Two discs on a common axle turn each track round at the rear of a tracked carrier. The order is for 160 discs a year, from a shop that can't pay for moulds.

From the track's middle, outward:
- The disc is pressed on a metal hub with a knurled seat of 16.08 mm, from 40 to 50 mm, against a flange 30 mm across and 3 mm thick on the inner side. A 40 mm washer, clamped on the hub's end, keeps it on from outside.
- The bearing housing ends at 28 mm; the chain's pins begin at 53 mm. The disc runs on steel slats between them, and its side guides the chain.
- The axle is 120 mm above the ground and the slats are 15 mm thick. The track must stay off the ground here.
- Load 650 N, rising to 2,100 N when a stone lies under one disc. Speed 450 rpm.
- Wet grit and frost.

With the axle at 120 mm and 15 mm of slat, a radius of 100 mm keeps the track 5 mm off the ground and bends it gently. Hence a disc of 200 mm.

I turn it from PA6 bar. It runs quietly on steel slats, needs no coating in wet grit, and weighs about 0.4 kg; aluminium of this shape would weigh more than twice as much. Turning avoids a mould.

The tread is 18 mm wide, from 33 to 51 mm. That leaves 2 mm to the chain's pins, so the side guides the track before it can wander far. The edges have 1.5 mm chamfers.

The back is hollowed by 7 mm. The hub's flange sits in that hollow, and the tread reaches inward, nearer to the bearing. A 10 mm web remains on the knurl: 2,100 N over 16 x 10 mm is 13 MPa, which PA6 bears. The bore is 16 mm, 0.08 under the knurl, for the press fit. Water undoes that fit: PA6 swells by 1% or more in the wet, which opens the bore by 0.16 mm. Flange and washer still keep the disc on its hub, but it can creep there and wear, so feel for play at each service and change a disc that rocks.

The model, in CadQuery:

```python
"""Idler wheel. Its hollow back lies in z = 0, 33 mm from the track's middle, and z points outward."""

import cadquery as cq

IDLER_D = 200
WHEEL_T = 18
WHEEL_EDGE, DISH, RIM = 1.5, 1, 6
WHEEL_BORE, RECESS = 16, 7  # the back is hollowed


def turned(profile):
    """A body of revolution about z from its half section (radius, z)."""
    return cq.Workplane("XZ").polyline(profile).close().revolve(360, (0, 0), (0, 1))


d = IDLER_D

r, c = d / 2, WHEEL_EDGE

result = turned([(WHEEL_BORE / 2, RECESS), (r - RIM - 3 * DISH, RECESS), (r - RIM, 0), (r - c, 0), (r, c), (r, WHEEL_T - c), (r - c, WHEEL_T), (r - RIM, WHEEL_T),
               (r - RIM - 3 * DISH, WHEEL_T - DISH), (WHEEL_BORE / 2, WHEEL_T - DISH)])
```
